Above an autoclave's door, one panel carries keypad, control board and pressure gauge.

- Datum: middle of its back; x right, y up, z forward.
- Room: 504 mm wide, y -104.7 to 102.7.
- Post fins, 4 mm thick, touch its back beyond x = ±230, with 6.5 mm holes at (±241,38.75). Their lips end at z = -10.
- Keypad, 219 x 98 x 0.6 mm, R10: face centred at (-62,23,17), tilted 10° upward.
- From that centre: keys 18 mm (82,-26), 13 mm (49,25) (77,25), 10 mm (64,5), with four arrows, 5.6 mm long and 6.2 mm wide, 11 mm around it; 3 mm lamps at x = -78, y = 26, 18.5, 11, 3.5, -13, -20.5, -28; display 79 x 45 mm (-15,1).
- Board 12.85 mm behind that face; holes x = -94, 35, 94, y = ±37.5.
- Gauge, 60 mm: (153,49). Data port, 6.5 x 13 mm, closed by a snap-in blank: (90,-47).
- Keys take 2.6 N; splashed; 2,000 yearly.

One injection moulding can hold keypad, board and gauge in line. I choose ABS V0, a flame-retardant grade, because electronics sit behind it.

The wall is 2.5 mm, and 1.9 mm under the keypad. Where the console and the gauge's ring rise from the plate, the root is rounded 1.25 mm in front and 3.75 mm behind, which keeps that wall even round the bend.

The console faces 10° upward, but the mould opens straight. The openings for keys, lamps and display therefore widen backward by 11° a side, which leaves 1° of draft. The six board bosses stand in the line of draw, with ends cut parallel to the board. Their pilot holes lean 10°, so they are drilled afterwards.

Two 6 mm pegs hang the panel in the fins. Four screw bosses end 0.3 mm short of the fins' lips, so washers under the screws clamp the lips and not the plastic. Ribs 8 mm deep stiffen the long edges.

The keypad's recess is 0.6 mm deep, which brings the layers flush. If its walls stood square to the tilted face, the lower one would undercut the straight draw by 0.1 mm. All four therefore lean 11° outward, which leaves the lower one 1° of draft. The gap round the keypad grows from 0.3 mm at the floor to 0.42 mm at the face. A raised grille has fourteen slots.

The part in CadQuery (millimetres):

```python
"""Fascia."""

from math import radians, tan
import cadquery as cq

SIDES = (-1, 1)
WIDTH = 570
UPRIGHT_FACE = 33
FIN_DEPTH, FIN_T, FIN_END, FIN_LIP, FIN_SCREW = 4, 4, 55, 14, 44  # the fins behind the panels
PANEL_Z1 = 883
SEAM_Z = 678
SEAM_GAP = 3
PANEL_INSET = UPRIGHT_FACE + 1
FLANGE_INSET = FIN_END + 2
DOOR_W = WIDTH - 2 * PANEL_INSET
FASCIA_H, FASCIA_T = PANEL_Z1 - SEAM_Z - SEAM_GAP / 2, 2.5
FASCIA_MID = PANEL_Z1 - FASCIA_H / 2
CONSOLE_AT, CONSOLE_TILT, CONSOLE_W, CONSOLE_H, CONSOLE_CHIN = (-62, 23, 17), 10, 262, 114, 40
CONSOLE = cq.Plane(cq.Location(CONSOLE_AT, (1, 0, 0), -CONSOLE_TILT))
FOIL_W, FOIL_H, FOIL_R, FOIL_T = 219, 98, 10, 0.3
FOIL_SEAT = 2 * FOIL_T  # the key film lies on the clear foil
DISPLAY_AT, DISPLAY_W, DISPLAY_H = (-15, 1), 79, 45
LAMP_D, LAMPS = 3, [(-78, y) for y in (26, 18.5, 11, 3.5, -13, -20.5, -28)]
MENU_AT = (64, 5)
ARROW_R = 11
ARROW_SIZE = 4.4
KEY_PLAY = 0.35
KEY_PROUD = 0.6
MODE_KEYS, START_KEY = [(49, 25), (77, 25)], (82, -26)
MENU_D, MODE_D, START_D = 10, 13, 18
SWITCH_H = 13
KEY_GAP = 0.15
BOARD_DEPTH = SWITCH_H + KEY_GAP + FOIL_T - KEY_PROUD
BOARD_HOLES = [(x, y) for x in (-94, 35, 94) for y in (-37.5, 37.5)]
BOARD_PILOT = (2.3, 8.6)
GAUGE_AT = (153, 49)
GAUGE_D = 60
BEZEL_D = 68
GAUGE_RING_D = 82
GAUGE_RING_H = 4
GRILLE_AT, GRILLE_W, GRILLE_H, GRILLE_PROUD = (163, -47), 114, 62, 2
SLOT_L, SLOT_W, SLOT_PITCH, SLOT_COUNT = 43, 3.2, (48, 6.3), (2, 7)
DATA_SLOT_AT, DATA_SLOT = (90, -47), (6.5, 13)
FASCIA_BOSSES = [(s * (WIDTH / 2 - FIN_END - 5), y) for s in SIDES for y in (-80, 80)]
FASCIA_PINCH = 0.3
PEG_D = 6
PEG_Z = 820


def turned(*points):
    """A solid of revolution about z through (r, z) corners."""
    return cq.Workplane("XZ").polyline(points).close().revolve(360, (0, 0, 0), (0, 1, 0))


def rounded(width, height, radius):
    return cq.Sketch().rect(width, height).vertices().fillet(radius)


def console(inset):
    top, chin = (CONSOLE.toWorldCoords((0, s * CONSOLE_H / 2, 0)) for s in (1, -1))
    profile = (
        cq.Workplane("YZ")
        .polyline([
            (top.y, top.z),
            (chin.y, chin.z),
            (chin.y - tan(radians(CONSOLE_CHIN)) * (chin.z + 20), -20),
            (top.y + tan(radians(5)) * (top.z + 20), -20),
        ])
        .close()
    )
    if inset:
        profile = profile.offset2D(-inset)
    half, draft = CONSOLE_W / 2 - inset, 60 * tan(radians(4))
    sides = (
        cq.Workplane("XZ", origin=(CONSOLE_AT[0], 0, chin.z))
        .polyline([(-half - draft, -60), (half + draft, -60), (half - draft, 60), (-half + draft, 60)])
        .close()
        .extrude(FASCIA_H, both=True)
    )
    wedge = profile.extrude(CONSOLE_W, both=True).intersect(sides)
    wedge = wedge.edges().filter(lambda e: e.Center().z > -15).fillet(5 - inset)
    return wedge.intersect(cq.Workplane("XY").box(2 * DOOR_W, 2 * FASCIA_H, 100, centered=(True, True, False)))


t, boss_h = FASCIA_T, FIN_LIP - FIN_DEPTH - FASCIA_PINCH
gauge_at = (*GAUGE_AT, 0)
fascia = (
    cq.Workplane("XY")
    .box(DOOR_W, FASCIA_H, t, centered=(True, True, False))
    .union(console(0))
    .cut(console(t))
    .union(turned((0, t), (GAUGE_RING_D / 2, t), (BEZEL_D / 2 + 2, t + GAUGE_RING_H), (0, t + GAUGE_RING_H)).translate(gauge_at))
    .cut(turned((0, 0), (GAUGE_RING_D / 2 - 1, 0), (BEZEL_D / 2 + 1, GAUGE_RING_H), (0, GAUGE_RING_H)).translate(gauge_at))
)

for z, radius in ((t, t / 2), (0, 1.5 * t)):  # the roots of console and gauge ring are blended, in front and behind
    face = fascia.faces("|Z").filter(lambda f: abs(f.Center().z - z) < 0.01).val()
    roots = [edge for wire in face.innerWires() for edge in wire.Edges()]
    fascia = fascia.newObject(roots).fillet(radius)

grille = (
    cq.Workplane("XY", origin=(*GRILLE_AT, t))
    .placeSketch(rounded(GRILLE_W, GRILLE_H, 2))
    .extrude(GRILLE_PROUD, taper=15)
)
grille_back = (
    cq.Workplane("XY", origin=(*GRILLE_AT, 0))
    .placeSketch(rounded(GRILLE_W - 3, GRILLE_H - 3, 2))
    .extrude(GRILLE_PROUD, taper=15)
)
slots = (
    cq.Workplane("XY", origin=(*GRILLE_AT, 0))
    .rarray(*SLOT_PITCH, *SLOT_COUNT)
    .slot2D(SLOT_L, SLOT_W)
    .extrude(t + GAUGE_RING_H)
)
data_slot = (
    cq.Workplane("XY", origin=(*DATA_SLOT_AT, 0))
    .placeSketch(rounded(*DATA_SLOT, 1.5))
    .extrude(t + GAUGE_RING_H)
)
gauge_hole = cq.Workplane("XY", origin=gauge_at).circle(GAUGE_D / 2 + 0.25).extrude(t + GAUGE_RING_H)
fascia = fascia.union(grille).cut(grille_back).cut(slots).cut(data_slot).cut(gauge_hole)

ribs = (  # edge ribs
    cq.Workplane("XY")
    .workplane(invert=True)
    .rarray(1, FASCIA_H - 4, 1, 2)
    .rect(WIDTH - 2 * FLANGE_INSET, 1.8)
    .extrude(8, taper=1)
)
fascia = fascia.union(ribs)

boss = turned((1.5, 0), (1.6, -boss_h), (3.8, -boss_h), (4, 0))
for x, y in FASCIA_BOSSES:
    fascia = fascia.union(boss.translate((x, y, 0)))

peg = turned((1.2, 0), (1.3, -FIN_T), (PEG_D / 2 - 0.1, -FIN_T), (PEG_D / 2, 0))
for s in SIDES:
    fascia = fascia.union(peg.translate((s * (WIDTH / 2 - FIN_SCREW), PEG_Z - FASCIA_MID, 0)))

# the bosses stand in the line of draw; their pilot holes are drilled
seat = cq.Workplane(CONSOLE).workplane(offset=-BOARD_DEPTH)
above_seat = seat.box(CONSOLE_W, CONSOLE_H, 30, centered=(True, True, False))
board_boss = turned((0, -6), (2.9, -6), (3.1, BOARD_DEPTH - 5.7), (0, BOARD_DEPTH - 5.7))
for x, y in BOARD_HOLES:
    place = CONSOLE.toWorldCoords((x, y, 4 - BOARD_DEPTH))
    fascia = fascia.union(board_boss.translate(place).intersect(above_seat))
fascia = fascia.cut(seat.pushPoints(BOARD_HOLES).circle(BOARD_PILOT[0] / 2).extrude(BOARD_PILOT[1]))

foil = (  # widens forward, so that the recess's lower wall has 1 degree of draft
    cq.Workplane(CONSOLE)
    .workplane(offset=-FOIL_SEAT)
    .placeSketch(rounded(FOIL_W + 0.6, FOIL_H + 0.6, FOIL_R + 0.3))
    .extrude(2 * FOIL_SEAT, taper=-CONSOLE_TILT - 1)
)
fascia = fascia.cut(foil)

# openings for lamps, keys, display and arrows
depth, taper = 0.2 - t, -CONSOLE_TILT - 1
for points, d in ((LAMPS, LAMP_D), ([START_KEY], START_D), (MODE_KEYS, MODE_D), ([MENU_AT], MENU_D)):
    openings = (
        cq.Workplane(CONSOLE)
        .workplane(offset=-0.3)
        .pushPoints(points)
        .circle(d / 2 + KEY_PLAY)
        .extrude(depth, taper=taper)
    )
    fascia = fascia.cut(openings)

display = (
    cq.Workplane(CONSOLE)
    .workplane(offset=-0.3)
    .center(*DISPLAY_AT)
    .placeSketch(rounded(DISPLAY_W + 2 * KEY_PLAY, DISPLAY_H + 2 * KEY_PLAY, 1))
    .extrude(depth, taper=taper)
)
arrows = (  # triangles that point away from the menu key, with round corners
    cq.Workplane(CONSOLE)
    .workplane(offset=-0.3)
    .center(*MENU_AT)
    .polarArray(ARROW_R, 0, 360, 4)
    .polygon(3, 2 * (ARROW_SIZE - 2))
    .offset2D(1 + KEY_PLAY)
    .extrude(depth, taper=taper)
)
fascia = fascia.cut(display).cut(arrows)

result = fascia
```
